Four quadcopter arms, 6 mm thick at the root, are clamped between the aircraft's floor and the part wanted here, which lies underneath. 3,000 are needed a year, at low cost.

Positions are in mm from the centre, +y forward:
- M3 screws pass up through it at (±9.5, ±34.5) and (±18.5, ±25.5), one of each per arm. Their heads, 1.65 high, bear on its underside.
- The arm roots reach inward past their screws to the centre line. Each motor lifts 20 N, 164 outboard of its screw pair.
- Above it, under the floor, are the heads of the controller's screws: 5.7 in diameter on a 30.5 square, or up to 4 on a 20 square. They must be reachable, and removable, with this part in place.
- The arms' undersides are 11 above the ground. Keep at least 5 under the screw heads.

Each arm brings 20 N x 164 mm = 3.3 N m to this clamp. The plate must therefore back the whole root as well as the screws. I make it about 47 x 78 mm, so it runs under all four roots and across the centre line. Between the front and rear pairs it narrows to 33 mm, because no arm lies there.

Phenolic laminate, 3 mm thick and routed, is cheap and light. It leaves 11 - 3 - 1.65 = 6.35 mm under the heads, more than the 5 mm asked. Whether 3 mm is stiff enough at the edge of the clamp needs a load test.

The eight arm screws get 3.2 mm holes. The controller's screws get access holes instead: 6 mm on the large square and 4.2 mm on the small one. Their heads pass straight through, so a board screw can be changed without opening the clamp.

The part in build123d (millimetres):

```python
"""Bottom plate."""

from build123d import *

BOTTOM_T = 3
M3_CLEAR = 3.2
INNER_POST, OUTER_BOLT = (9.5, 34.5), (18.5, 25.5)
BOARD_LARGE, BOARD_SMALL = 30.5, 20  # standard squares of FPV boards, M3 and M2


def pair(point):
    return [point, (-point[0], point[1])]


def four(point):
    return pair(point) + pair((point[0], -point[1]))


def square(pitch, y=0):
    return [(a, b + y) for a, b in four((pitch / 2, pitch / 2))]


def left_and_right(half):
    """The corners of a right half, then their images across x = 0."""
    return half + [(-x, y, r) for x, y, r in reversed(half) if x]


def fore_and_aft(half):
    """The corners of a front half, then their images across y = 0."""
    return half + [(x, -y, r) for x, y, r in reversed(half) if y]


CLAMP_EDGE = [(16.5, 10.5, 1.5), (19.5, 12.5, 2), (19.5, 18.5, 3), (24, 26, 3)]
BOTTOM_END = [(19, 38.5, 1.5), (14.5, 37.5, 3), (9.5, 39.5, 4), (4, 37.5, 4)]
BOTTOM_OUTLINE = left_and_right(fore_and_aft((CLAMP_EDGE + BOTTOM_END)[::-1]))
M3_ACCESS_D = 6  # passes the heads of the stack screws
M2_ACCESS_D = 4.2  # the same for a small stack


def outline(corners):
    """The face inside a table of corners."""
    with BuildSketch(mode=Mode.PRIVATE) as sketch:
        with BuildLine():
            FilletPolyline([c[:2] for c in corners], radius=[c[2] for c in corners], close=True)
        make_face()
    return sketch.sketch


with BuildPart() as plate:
    extrude(outline(BOTTOM_OUTLINE), amount=BOTTOM_T, dir=(0, 0, 1))
    with Locations(four(INNER_POST) + four(OUTER_BOLT)):
        Hole(M3_CLEAR / 2)
    with Locations(square(BOARD_LARGE)):
        Hole(M3_ACCESS_D / 2)
    with Locations(square(BOARD_SMALL)):
        Hole(M2_ACCESS_D / 2)

result = plate.part
```
